Design the stopper for a single-use centrifuge tube; 500,000 are needed yearly. A thumb presses it into a polypropylene stem, and it must seal and stay there.

Datum: the stem's rim, depths downward.
1. The bore is 7.4 mm at the rim and narrows 12° a side to a 6 mm throat, which ends at 3.8 mm. There a 45° edge opens to a 6.25 mm relief, closing to 6 mm again at 5 mm. Below is open liquid space.
2. A stock O-ring, 4 mm inside and 1.5 mm cord, seals against the taper at 2.3 mm depth.
3. A spacer with an 8.6 mm bore bears on the top, 2 mm above the rim.
4. A two-jaw puller needs 1.2 mm above the rim.

Push at most 50 N; hold at least 20 N. In the spin: 250,000 g, 25° off square to its axis, towards the tube, against up to 15 MPa of liquid. Water, ethanol, 2 to 25 °C.

Its own weight loads the seat in the spin, so the plug should be light, yet stiffer than the polypropylene that it must spread. Polysulfone does both, and injection moulding suits the volume.

A 12° cone matches the bore and acts as the stop. It runs on above the rim to an 8 mm head, which leaves the puller 1.4 mm. The groove is 4.1 mm in diameter and 2 mm wide: the ring is squeezed 23% and fills 76%.

Since a 12° taper may not hold by friction, a 6.18 mm flare snaps under the throat, 0.09 mm a side. Four flats leave lobes 0.9 mm wide, so the throat bends instead of stretching all round. An 8° nose leads in, and a 45° back slope matches the catch with 0.02 mm of preload. I estimate 48 N to push, but 52 to 63 N at the tight limit, over the target; the flare is tuned on first shots.

A blind hole cores the head against sink, and a recess in the nose surrounds the gate.

The model, in CadQuery:

```python
"""Plug, seated in its tube. Z runs up from the tube's bottom, so the stem's rim, the brief's datum, is at RIM_Z."""

from math import radians, tan
import cadquery as cq

RIM_Z = 80.6
MOUTH_D = 7.4
TAPER = 12  # a side, in the stem and on the plug
THROAT_D = 6
CATCH_Z, CATCH = 76.8, 45  # the catch's edge, and its slope on tube and plug
HEAD_D = 8
HEAD_R = 0.2
TOP_Z = 82.6
PLUG_H = 8
HOLE_D, HOLE_DEPTH = 4.6, 2.2
HOLE_DRAFT, HOLE_POINT = 2, 0.4
RING_Z = 78.3
GROOVE_D, GROOVE_W = 4.1, 2  # the ring fills 76% and is squeezed 23%, or 21% at the groove's top
LAND_D = 5.9
FLARE_D, CREST_H = 6.18, 0.4  # 3% over the throat, a closed ring: as much as a thumb drives through
PRELOAD = 0.02  # a side, of the seated flare on the catch: it keeps the cones together
LEAD_IN = 8  # of the nose
NOSE_R = 1  # leads the ring on
FLATS_ACROSS = 4.95  # leave four lobes, wide enough to hold and narrow enough for a thumb
RECESS_D, RECESS_DEPTH = 3.4, 0.3  # room round the gate's stub
GATE_D = 1.5
CORNER_R, EDGE_R = 0.3, 0.1  # inside corners, and the edge that the ring rolls over
SLOPE, CATCH_SLOPE, LEAD_SLOPE = (tan(radians(angle)) for angle in (TAPER, CATCH, LEAD_IN))
HEAD_Z = RIM_Z + (HEAD_D - MOUTH_D) / 2 / SLOPE
GROOVE_TOP_Z, GROOVE_Z = RING_Z + GROOVE_W / 2, RING_Z - GROOVE_W / 2
LAND_Z = CATCH_Z + ((THROAT_D - LAND_D) / 2 + PRELOAD) / CATCH_SLOPE
FLARE_Z = LAND_Z - (FLARE_D - LAND_D) / 2 / CATCH_SLOPE
TIP_Z = TOP_Z - PLUG_H


def seat_r(z):
    """Radius of the taper that stem and plug share."""
    return MOUTH_D / 2 - (RIM_Z - z) * SLOPE


floor_z, crest_z = TOP_Z - HOLE_DEPTH, FLARE_Z - CREST_H
nose = (FLARE_D / 2 - (crest_z - TIP_Z) * LEAD_SLOPE, TIP_Z)

# Nose, flare, land, O-ring groove, cone and head
profile = (
    cq.Sketch()
    .polygon([
        (0, TIP_Z), nose, (FLARE_D / 2, crest_z), (FLARE_D / 2, FLARE_Z), (LAND_D / 2, LAND_Z),
        (LAND_D / 2, GROOVE_Z), (GROOVE_D / 2, GROOVE_Z), (GROOVE_D / 2, GROOVE_TOP_Z),
        (seat_r(GROOVE_TOP_Z), GROOVE_TOP_Z), (HEAD_D / 2, HEAD_Z), (HEAD_D / 2, TOP_Z),
        (0, TOP_Z), (0, TIP_Z),
    ])
    .vertices(cq.selectors.BoxSelector(
        (GROOVE_D / 2 - 0.01, GROOVE_Z - 0.01, -1), (GROOVE_D / 2 + 0.01, GROOVE_TOP_Z + 0.01, 1)
    ))
    .fillet(CORNER_R)
    .reset()
    .vertices(cq.selectors.NearestToPointSelector((LAND_D / 2, GROOVE_Z, 0)))
    .fillet(EDGE_R)
    .reset()
    .vertices(cq.selectors.NearestToPointSelector((*nose, 0)))
    .fillet(NOSE_R)
    .reset()
)
plug = cq.Workplane("XZ").placeSketch(profile).revolve(360, (0, 0, 0), (0, 1, 0))

# Blind hole against sink
hole_corner = (HOLE_D / 2 - HOLE_DEPTH * tan(radians(HOLE_DRAFT)), floor_z)
hole = (
    cq.Sketch()
    .polygon([
        (0, floor_z - HOLE_POINT), hole_corner, (HOLE_D / 2, TOP_Z), (0, TOP_Z),
        (0, floor_z - HOLE_POINT),
    ])
    .vertices(cq.selectors.NearestToPointSelector((*hole_corner, 0)))
    .fillet(CORNER_R)
    .reset()
)
plug = plug.cut(cq.Workplane("XZ").placeSketch(hole).revolve(360, (0, 0, 0), (0, 1, 0)))
plug = plug.faces(">Z").edges().fillet(HEAD_R)

# Flats on the flare, turned so that the mould's seam misses the lobes
flats = (
    cq.Workplane("XY", origin=(0, 0, TIP_Z))
    .circle(HEAD_D / 2)
    .rect(FLATS_ACROSS, FLATS_ACROSS)
    .extrude(LAND_Z - TIP_Z)
)
plug = plug.cut(flats)

# Recess round the gate's stub
recess = (
    cq.Workplane("XZ")
    .moveTo(GATE_D / 2, TIP_Z)
    .threePointArc(((GATE_D + RECESS_D) / 4, TIP_Z + RECESS_DEPTH), (RECESS_D / 2, TIP_Z))
    .close()
    .revolve(360, (0, 0, 0), (0, 1, 0))
)
result = plug.cut(recess)
```
